Design the piece that hangs one gearmotor under the deck of a small indoor robot. We need 12,000 a year, cheaply.

Datum: the axle's centre on the gearbox face. The face is 25 mm across, with a central boss 7 mm across and 2.5 high, and two M3 threads 5 mm deep, 17 mm apart on a level line. The 25 mm gearbox runs 21 mm inward, followed by a 24.4 mm can.

The deck's flat underside is 18 mm above the axle. The deck is 2 mm thick and has four 3.2 mm holes for M3 x 6 screws from above: 9.5 and 23.5 mm inward of the face, 8 mm to either side of the axle. The customer fits these by hand, with little room beside the motor.

The wheel turns from 5 mm outward of the face. Nothing may hang more than 17 mm below the axle.

The wheel's middle is 18 mm outward of the face and its tread 32.5 mm below the axle. There it takes 12.5 N upward and 12.5 N sideways. Motor stall is 0.35 N m.

A face to bolt to and a deck to hang from, at right angles, call for one bent strip. I use 2 mm DC01, which takes a 2 mm inside radius. At 12,000 a year it comes from a follow die; the 8 mm hole in the foot is the die's pilot.

The foot turns inward above the gearbox, with 3.5 mm between them. Its four holes are tapped M3, so nobody has to hold a nut in there, and a small countersink leads each screw in. The screws stand 2 mm through.

The leg is 26 mm wide and rounded about the axle, so it hangs only 13 mm down. A 7.3 mm hole centres the boss, with 3.4 mm holes for the motor screws. Across those holes 11.9 mm of steel is left. The wheel's moment is 12.5 x 17 + 12.5 x 32.5 = 619 N mm, or 78 MPa, which DC01 bears. Stall adds 0.35/0.017 = 21 N at each motor screw. Blackening is enough indoors.

The part in CadQuery (millimetres):

```python
"""Motor bracket. The gearbox seats on z = 0; the foot, at +y, turns inward above it."""

import cadquery as cq

AXLE_DROP = 18  # deck's underside to the axles
DECK_W = 120
M3_CLEAR = 3.4
FOOT_X = 41.5  # middle of a bracket's four screws
FOOT_PITCH_X, FOOT_PITCH_Y = 14, 16
BRACKET_T = 2
BRACKET_W = 26
BRACKET_BEND = 2  # inside radius
FOOT_L = 29  # from the gearbox face inward
FOOT_CORNER = 3
FOOT_WINDOW = 8  # the die's pilot hole
THREAD_MOUTH = 3.4  # countersink that leads a deck screw into the foot, which is tapped through
BOSS_HOLE = 7.3  # centres the gearmotor's boss
FACE_X = DECK_W / 2 - BRACKET_T  # the leg is flush with the deck's edge
FOOT_IN = FACE_X - FOOT_X
MOUNT_PITCH = 17  # two M3 threads, the usual face of a 25 mm gearmotor
M3_SCREW = (3, 6, 5.3, 2.3)  # ISO 7045, heads at the low limit


def grid(pitch_x, pitch_y, x=0, y=0):
    return [(x + i * pitch_x / 2, y + j * pitch_y / 2) for j in (-1, 1) for i in (-1, 1)]


FOOT_THREADS = grid(FOOT_PITCH_Y, FOOT_PITCH_X, 0, -FOOT_IN)  # x and z in the bracket
MOUNT_HOLES = [(-MOUNT_PITCH / 2, 0), (MOUNT_PITCH / 2, 0)]

under = AXLE_DROP - BRACKET_T
outer_bend = BRACKET_BEND + BRACKET_T
bracket = (
    cq.Workplane("YZ")
    .moveTo(0, 0)
    .lineTo(under - BRACKET_BEND, 0)
    .tangentArcPoint((BRACKET_BEND, -BRACKET_BEND))
    .lineTo(under, -FOOT_L)
    .lineTo(AXLE_DROP, -FOOT_L)
    .lineTo(AXLE_DROP, BRACKET_T - outer_bend)
    .tangentArcPoint((-outer_bend, outer_bend))
    .lineTo(0, BRACKET_T)
    .close()
    .extrude(BRACKET_W / 2, both=True)
    .edges("|Y")
    .edges("<Z")
    .fillet(FOOT_CORNER)
    .union(cq.Workplane("XY").circle(BRACKET_W / 2).extrude(BRACKET_T))
)
bracket = bracket.cut(
    cq.Workplane("XY")
    .circle(BOSS_HOLE / 2)
    .pushPoints(MOUNT_HOLES)
    .circle(M3_CLEAR / 2)
    .extrude(BRACKET_T)
)
bracket = (
    bracket.faces(">Y")
    .workplane(origin=(0, AXLE_DROP, 0))
    .pushPoints([(0, -FOOT_IN)])
    .hole(FOOT_WINDOW, BRACKET_T)
    .pushPoints(FOOT_THREADS)
    .cskHole(M3_SCREW[0], THREAD_MOUTH, 90, BRACKET_T)  # tapped M3
)

result = bracket
```
